- Moving half of the end stops at a robot's elbow. It is fixed to the outer arm and meets a pad at each end of the swing.
- Datum: the elbow's axis and the underside of the fixed head above.
- Outer arm: a steel tube, its flat top 35 mm below the datum. It runs into a drum of 97 mm radius that stands 12 mm above the tube's top.
- Fixed head: radius 107.5 mm, with cams out to 113.5 mm at a height of 8.5 mm.
- Pads: 25 mm across, centred at radius 128 and height 8.5 mm. At the ends of the swing their faces stand 12.5 mm from the arm's centre plane.
- It also holds an M8 x 1 switch that looks inwards at the cams from 1.2 mm.
- Load: 1,000 N m of drive torque against a pad. 200 a year.

The pads fix the thickness at 25 mm, so I cut the striker from 25 mm plate, S235 like the arm it is welded to.

It is an L on its side. The foot runs from the drum at radius 97 out to 141 mm and is welded to tube and drum together. The upright rises beside the head, from radius 115.5 to 141 mm, which clears the cams by 2 mm and backs the pad's full width. It ends 20 mm above the datum.

The push is 1,000 / 0.128 = 7.8 kN. Where the upright leaves the drum's rim it is 31.5 mm below the push, which gives about 93 MPa, well under the 225 at which S235 yields in plate this thick.

The switch screws through the upright at the pads' height, level with the cams. Its face stands 0.8 mm proud of the steel to reach its 1.2 mm gap.

CAD program (build123d, mm):

```python
"""Elbow striker. Stands on the outer tube, against the drum, and reaches up beside the head.
Drawn lying flat: x runs out from the elbow's axis, y up from the head's underside, z through the plate from one face."""

from build123d import *

CUSHION_D = 25
INNER_H = 80
INNER_Z = 132
HEAD_D = 215
HEAD_Z = 71
STRIKER_T = 25
STRIKER_TOP = 20
ELBOW_STOP_R = 141
ELBOW_STOP_Z = INNER_Z - INNER_H / 2 - HEAD_Z - CUSHION_D / 2
ELBOW_CAM_T = 6
ZONE_D = 8
ZONE_GAP = 1.2
ZONE_R = HEAD_D / 2 + ELBOW_CAM_T + ZONE_GAP
DRUM_D, DRUM_Z, DRUM_H = 194, -123, 100
OUTER_H = 70
OUTER_Z = -70
WAYS = {"+X": (1, 0, 0), "-X": (-1, 0, 0), "+Y": (0, 1, 0), "-Y": (0, -1, 0), "+Z": (0, 0, 1), "-Z": (0, 0, -1)}


def spots(way, level, points=((0, 0),)):
    """Places on a face that looks along way; the points give the two other coordinates."""
    k = "XYZ".index(way[1])
    return [Plane((*p[:k], level, *p[k:]), x_dir=(0, 1, 0) if k == 0 else (1, 0, 0), z_dir=WAYS[way]).location for p in points]


def outline(*points):
    """A flat shape; a third number rounds that corner."""
    area = sum(a[0] * b[1] - a[1] * b[0] for a, b in zip(points, points[1:] + points[:1]))
    face = Face(Wire.make_polygon([tuple(p[:2]) for p in (points if area > 0 else points[::-1])]))
    for x, y, radius in (p for p in points if len(p) > 2 and p[2]):
        face = face.fillet_2d(radius, [face.vertices().sort_by_distance((x, y, 0))[0]])
    return face


def bore(places, *steps):
    """Cuts a round hole of the profile (r, depth) at each place."""
    points = [(0, 0), *[(r, -depth) for r, depth in steps]]
    if steps[-1][0]:
        points.append((0, -steps[-1][1]))
    tool = Solid.revolve(Plane.XZ * outline(*points), 360, Axis.Z)
    with Locations(*places):
        add(tool, mode=Mode.SUBTRACT)


def hole(places, d, depth):
    bore(places, (d / 2, 0), (d / 2, depth))


foot, rim, inner = OUTER_Z + OUTER_H / 2, DRUM_Z + DRUM_H, ZONE_R + 0.8
with BuildPart() as striker:
    extrude(outline((DRUM_D / 2, foot), (ELBOW_STOP_R, foot), (ELBOW_STOP_R, STRIKER_TOP, 3), (inner, STRIKER_TOP, 3), (inner, rim, 3), (DRUM_D / 2, rim)), STRIKER_T)
    hole(spots("+X", ELBOW_STOP_R, [(ELBOW_STOP_Z, STRIKER_T / 2)]), ZONE_D, ELBOW_STOP_R - inner)  # M8 x 1

result = striker.part
```
